Inside a robot's forearm two 40 mm hollow shafts meet end to end, and this part joins them. One belongs to the wrist, and the joint must stay on it when the wrist is pulled off; the other shaft then simply slides out, and must find its way back in blind.

Put z = 0 at the end of the wrist's shaft, which comes from −z. A bearing's inner ring on it ends at z = −23. The other shaft starts at z = 5. Both have 6 mm keys that stand 2.5 mm proud: 16 mm long, centred on z = −10, and 20 mm long, centred on z = 18. A separate shaft with a 20 mm collar runs through the middle at another speed. Its bearing, 28 mm outside, sits loose and flush in the end of the wrist's shaft, and the joint must keep it in. A 55 mm bore, also turning, surrounds the joint.

The torque reaches 37 N m and reverses constantly, at up to 3,300 rpm. Yearly need: 1,500.

One end has to grip and the other to slide, so the bore has two sizes. Toward the wrist it is 39.94 mm and is pressed on over 20 mm. Toward the forearm it is 40.03 mm and slides. A 4 mm rib between them stops the pressed shaft, and its 25 mm hole passes the 20 mm collar but not the 28 mm bearing, which it holds in by the outer ring.

The sliding end is 27 mm long and has a wide chamfer at its mouth, which picks up the shaft unseen. One keyway runs through from end to end, rib included, so it can be broached in one pull and both keys line up.

At 37 N m the shorter key bears with 37 / 0.02 = 1,850 N on 10 × 2.5 mm, or 74 MPa. Reversing load would still fret a soft bore, so the sleeve is 16MnCr5, turned, broached, case-hardened and ground inside. Its outside is 52 mm: 1.5 mm clear of the bore round it, with 3.2 mm left over the keyway.

The part in FreeCAD (millimetres):

```python
"""The sleeve that joins the two hollow shafts. The end of the wrist's shaft, z = 0 in the brief, lies at z = 118 here; +z points the same way."""

import FreeCAD as App
import Part
from FreeCAD import Vector

LEAD_IN = 0.8  # chamfer at bores, spigots and shaft ends
HUB_GRIP = {15: 0.03, 19: 0.03, 30: 0.05, 35: 0.05, 40: 0.06, 55: 0.07}  # interference of a ground hub on its ground seat
KEYS = {15: (5, 5, 3), 35: (10, 8, 5), **dict.fromkeys((19, 30, 40, 55), (6, 6, 3.5))}  # DIN 6885 by shaft: width, height, depth; tubes take a smaller key


def turned(profile):
    """The profile (r, z), revolved about the z axis."""
    points = [Vector(r, 0, z) for r, z in profile]
    face = Part.Face(Part.makePolygon(points + points[:1]))
    return face.revolve(Vector(0, 0, 0), Vector(0, 0, 1), 360)


def tight(shaft_d):
    """The bore of a hub that is pressed onto this shaft."""
    return shaft_d - HUB_GRIP[shaft_d]


def hub_keyway(shaft_d):
    """Width of a hub's keyway, and how far its floor lies from the axis."""
    width, height, depth = KEYS[shaft_d]
    return width, shaft_d / 2 + height - depth + 0.3


def key_block(shaft_d, z0, z1):
    """A hub's keyway along z, which goes through the rib."""
    width, reach = hub_keyway(shaft_d)
    return Part.makeBox(reach, width, z1 - z0, Vector(0, -width / 2, z0))


NECK_BEARINGS, NECK_BEARING_WIDTH = (54, 80), 15  # where the two bearings on the wrist's shaft begin, and their width


class Sleeve:
    def __init__(self, shaft_d, outside, start, rib, rib_d, end):
        self.shaft_d = shaft_d
        self.outside = outside
        self.start = start
        self.rib = rib  # from, to
        self.rib_d = rib_d
        self.end = end

    def section(self):
        """Its mouth is wide enough to pick up the shaft's free end."""
        r, mouth = self.outside / 2, 2 * LEAD_IN
        seat, rib, guide = tight(self.shaft_d) / 2, self.rib_d / 2, (self.shaft_d + 0.03) / 2
        return [(r - LEAD_IN, self.start), (r, self.start + LEAD_IN), (r, self.end - mouth), (r - mouth, self.end), (guide + mouth, self.end),
                (guide, self.end - mouth), (guide, self.rib[1]), (rib, self.rib[1]), (rib, self.rib[0]), (seat, self.rib[0]),
                (seat, self.start + LEAD_IN), (seat + LEAD_IN, self.start)]


J5_RIB = (118, 122)
J5_SLEEVE = Sleeve(40, 52, NECK_BEARINGS[1] + NECK_BEARING_WIDTH + 3, J5_RIB, 25, 149)
sleeve = J5_SLEEVE

piece = turned(sleeve.section())
piece = piece.cut(key_block(sleeve.shaft_d, sleeve.start, sleeve.end))

result = piece.removeSplitter()
Part.show(result)
```
